- Swivel pin of a mower's rear caster. It turns freely and drops 8 mm when the mower is lifted, which a sensor above notices.
- Datum: underside of the lower bearing, z up, mm.
- Two 6000 bearings (bore 10, inner ring 15.1 outside) at z 0 to 8 and 32 to 40, with a spacer between. The pin slides in their bores.
- A plastic fork is moulded round the lower end, from z −16 to −2.
- A spring 14 across pushes the pin down from a ceiling at z 55.9. A magnet 8 × 3 is glued on the pin's top and must stay below that ceiling.
- Load at the ground, 100 below the datum: 55 N up, 22 off the axis, and 45 N sideways.
- Wet grass and soil; no rust in the bores. 60,000 a year.

Sliding in wet bearing bores rules out plated steel, because the coating would wear through. I use stainless 304. Turned from 14 mm bar, half the metal would become chips. Cold heading starts near the pin's own diameter: the collar gathers only about 4 mm of wire, easily done in one blow.

The pin is 9.8 mm, so it has 0.2 mm of play to slide. At the lower bearing the side load bends it with 45 × 100 = 4,500 N mm, and the offset load adds 1,210 N mm at right angles. Together that is about 50 MPa, a modest stress for this steel.

The 14 mm collar, 2 mm thick, carries the mower on the lower inner ring and stays inside its 15.1 mm, clear of the seal. A groove at z 48 takes a retaining clip. The clip lands on the upper bearing after 8 mm of drop, and the spring stands on it. The top ends at z 51.5, which leaves 1.4 mm above the magnet.

On a smooth lower end, only the plastic's grip would keep the fork from slipping off when the mower is lifted. So a straight knurl is rolled on after heading: 18 grooves, 0.4 mm deep, from z −14 to −4. They are closed at both ends, so the plastic in them holds against pull as well as turning. Their ends offer it 4.4 mm² in all, which carries 130 N at only 30 MPa.

CAD program (OpenSCAD, mm):

```openscad
// Caster stem. Here z counts from the ground: the brief's datum lies at z = 100.

$fn = 96;

CASTER_DROP = 8;
CASTER_BEARING = [10, 26, 8, 15.1]; // 6000: bore, outside, width, inner ring
CASTER_SEAT_Z = 100;
CASTER_TOP_Z = 140;
FORK_CROWN_Z = 84;
STEM_TOP_Z = 151.5;
STEM_COLLAR_Z = CASTER_SEAT_Z - 2;
STEM_CLIP_Z = CASTER_TOP_Z + CASTER_DROP;
STEM_D = CASTER_BEARING[0] - 0.2;
STEM_COLLAR_D = 14;
STEM_GROOVE = [8, 1.05]; // the groove takes a DIN 6799 clip
KNURL_W = 0.8; // half-round grooves, so many degrees apart
KNURL_STEP = 20;
KNURL_ENDS = [FORK_CROWN_Z + 2, STEM_COLLAR_Z - 2];

module bore(d, z0, z1) {
    translate([0, 0, z0])
        cylinder(d = d, h = z1 - z0);
}

module stem_profile() {
    r = STEM_D / 2;
    low = FORK_CROWN_Z;
    polygon([
        [0, low], [r - 0.5, low], [r, low + 0.8],
        [r, STEM_COLLAR_Z], [STEM_COLLAR_D / 2, STEM_COLLAR_Z],
        [STEM_COLLAR_D / 2, CASTER_SEAT_Z], [r, CASTER_SEAT_Z],
        [r, STEM_TOP_Z - 0.5], [r - 0.5, STEM_TOP_Z], [0, STEM_TOP_Z]
    ]);
}

module sleeve(inner, outer, z0, z1) {
    translate([0, 0, z0])
        linear_extrude(height = z1 - z0)
            difference() {
                circle(d = outer);
                circle(d = inner);
            }
}

difference() {
    rotate_extrude()
        stem_profile();

    sleeve(STEM_GROOVE[0], STEM_COLLAR_D, STEM_CLIP_Z, STEM_CLIP_Z + STEM_GROOVE[1]);

    // The knurl that locks the fork, drawn without the metal that rolling raises between its grooves
    for (a = [0 : KNURL_STEP : 360 - KNURL_STEP])
        rotate([0, 0, a])
            translate([STEM_D / 2, 0, 0])
                bore(KNURL_W, KNURL_ENDS[0], KNURL_ENDS[1]);
}
```
